A belt pulley turns in an open pocket in the top of its housing, and a lid must keep fingers and glass dust out while coming off easily for service. From the pulley's axis the largest pocket runs from −34 to 36 mm along the housing and 17 mm to each side; M3 threads lie at ±33 and ±22 mm, and the pulley stays at least 10 mm below the top face. The lid carries no working load, must be easy to see as a service cover, and is needed 120 times a year, with one kind for every housing.

With no load and 10 mm of air over the pulley, a flat sheet is enough. I laser-cut it from 2 mm 5052, which stays flat between its screws and needs no bending or milling.

At 78 × 54 mm it overlaps the pocket by 3 mm at its nearer end, 5 mm at the other and 10 mm along the sides. Being symmetrical, it fits either way round, and the same piece suits every housing.

Four 3.4 mm holes match the M3 threads, for button-head screws that come out with one key. The corners have a 5 mm radius, so that they don't catch a sleeve.

A blue powder coat marks it as a cover that may be taken off.

The part in build123d (millimetres):

```python
"""Housing cover."""

from functools import cache
from typing import NamedTuple
from build123d import *

PITCH = {3: 0.5, 4: 0.7, 5: 0.8, 6: 1, 8: 1.25, 12: 1.75}
CORE = {3: 2.5, 4: 3.3, 5: 4.2, 6: 5, 8: 6.8, 12: 10.2}  # tap drills
CLEARANCE = {3: 3.4, 4: 4.5, 5: 5.5, 6: 6.6, 8: 9}
COUNTERBORE = {4: 7.5, 5: 9, 6: 11}
Z = Vector(0, 0, 1)
BOTH = (-1, 1)
HANG = (Align.CENTER, Align.CENTER, Align.MAX)


class Holes(NamedTuple):
    """Like holes: their mouths, the way into the piece, and their sizes."""

    at: list
    way: Vector
    d: float
    depth: float
    kind: str = "drilled"  # drilled, tapped, port (an extruded core, tapped) or reamed
    through: bool = True
    head_d: float = 0  # counterbore or countersink
    head_depth: float = 0

    @property
    def drilled_depth(self):
        if self.through or self.kind == "port":
            return self.depth
        return self.depth + (1 if self.kind == "reamed" else 3 * PITCH[self.d])


def clear(m, depth, way, at, counterbore=0):
    return Holes(at, way, CLEARANCE[m], depth, head_d=COUNTERBORE[m] if counterbore else 0, head_depth=counterbore)


def grid(xs, ys, zs):
    return [(x, y, z) for x in xs for y in ys for z in zs]


def pm(*sizes):
    """Each size, to both sides of the middle."""
    return sorted(side * size for size in sizes for side in BOTH)


COVER_L, COVER_W, COVER_T, COVER_SCREW_X, COVER_SCREW_Y = 78, 54, 2, 33, 22


def drill(*groups):
    """Cuts the holes into the piece that is being built."""
    for holes in groups:
        with Locations(*[Plane(mouth, z_dir=-holes.way) for mouth in holes.at]):
            Cylinder(holes.d / 2, holes.depth, align=HANG, mode=Mode.SUBTRACT)
            if holes.drilled_depth > holes.depth:
                core = CORE[holes.d] if holes.kind == "tapped" else holes.d - 0.2
                Cylinder(core / 2, holes.drilled_depth, align=HANG, mode=Mode.SUBTRACT)
            if holes.head_depth:
                Cylinder(holes.head_d / 2, holes.head_depth, align=HANG, mode=Mode.SUBTRACT)
            elif holes.head_d:
                Cone(holes.d / 2, holes.head_d / 2, (holes.head_d - holes.d) / 2, align=HANG, mode=Mode.SUBTRACT)


def flat_plate(sketch, thickness, holes):
    with BuildPart() as plate:
        extrude(sketch, thickness, dir=Z)
        drill(*holes)
    return plate.part


def rounded_outline(length, width, radius):
    with BuildSketch() as plan:
        Rectangle(length, width)
        if radius:
            fillet(plan.vertices(), radius)
    return plan.sketch


COVER_SCREWS = clear(3, COVER_T, -Z, grid(pm(COVER_SCREW_X), pm(COVER_SCREW_Y), [COVER_T]))


def cover_outline():
    return rounded_outline(COVER_L, COVER_W, 5)


@cache
def make_housing_cover():
    return flat_plate(cover_outline(), COVER_T, [COVER_SCREWS])


result = make_housing_cover()
```
